The back of a shallow jewellery box, 1,090 mm high, has to keep the box square and carry fittings on its inner side.

- The frame around it has grooves 4.3 mm wide and 6 mm deep on all four sides. Between the groove mouths the opening is 1,066 x 276 mm.
- A 1 mm velvet lining of the panel's full size shares the grooves.
- An MDF hook rail, 9 mm thick, lies on the lining with its middle 350 mm above the panel's centre. It is held from behind by two 3 x 10 mm countersunk screws, 91 mm either side of the centreline. It carries at most 6 N of chains.
- The rear can be seen when the box stands in a room.

Yearly need: 20,000.

The grooves have 4.3 mm and the lining takes 1 mm, so a 3 mm MDF sheet fits with 0.3 mm for glue. Sawn to 1,077 x 287 mm, it enters each groove by 5.5 mm and keeps 0.5 mm clear of the bottom, so the frame can close fully. Glued on all four sides, the sheet braces the box against racking without corner blocks.

The only machining is two 3.2 mm holes for the hook rail, drilled in a jig. They are countersunk to 6 mm from the rear, which uses 1.4 mm of the thickness and sets the heads flush with the visible rear face. The 10 mm screws pass 3 mm of panel and 1 mm of lining, and have 6 mm left for the 9 mm rail. Two screws share 6 N, so the thin sheet is enough. It is painted, since its rear is seen.

The part in FreeCAD (millimetres):

```python
"""Back panel, lying with its rear face up on z = 0 and its upper end towards +x."""

import FreeCAD as App
import Part
from FreeCAD import Vector

WIDTH = 300
HEIGHT = 1090
WALL = 12
HOUSING = 6  # depth of the frame's grooves
BACK_T = 3
SCREW_HOLE = 3.2
SCREW_SINK = 6
BOX_RAIL_Z = 350
BOX_RAIL_SCREW_X = (-91, 91)
INNER_W, INNER_H = WIDTH - 2 * WALL, HEIGHT - 2 * WALL
END_L = INNER_W + 2 * HOUSING
BACK_W, BACK_H = END_L - 1, INNER_H + 2 * HOUSING - 1

back = Part.makeBox(BACK_H, BACK_W, BACK_T, Vector(-BACK_H / 2, -BACK_W / 2, -BACK_T))
for x in BOX_RAIL_SCREW_X:
    hole = Part.makeCylinder(SCREW_HOLE / 2, BACK_T + 2, Vector(BOX_RAIL_Z, x, -BACK_T - 1))
    # a 90 degree countersink is as deep as its radius
    sink = Part.makeCone(0, SCREW_SINK / 2, SCREW_SINK / 2, Vector(BOX_RAIL_Z, x, -SCREW_SINK / 2))
    back = back.cut(hole).cut(sink)

result = back
Part.show(result)
```
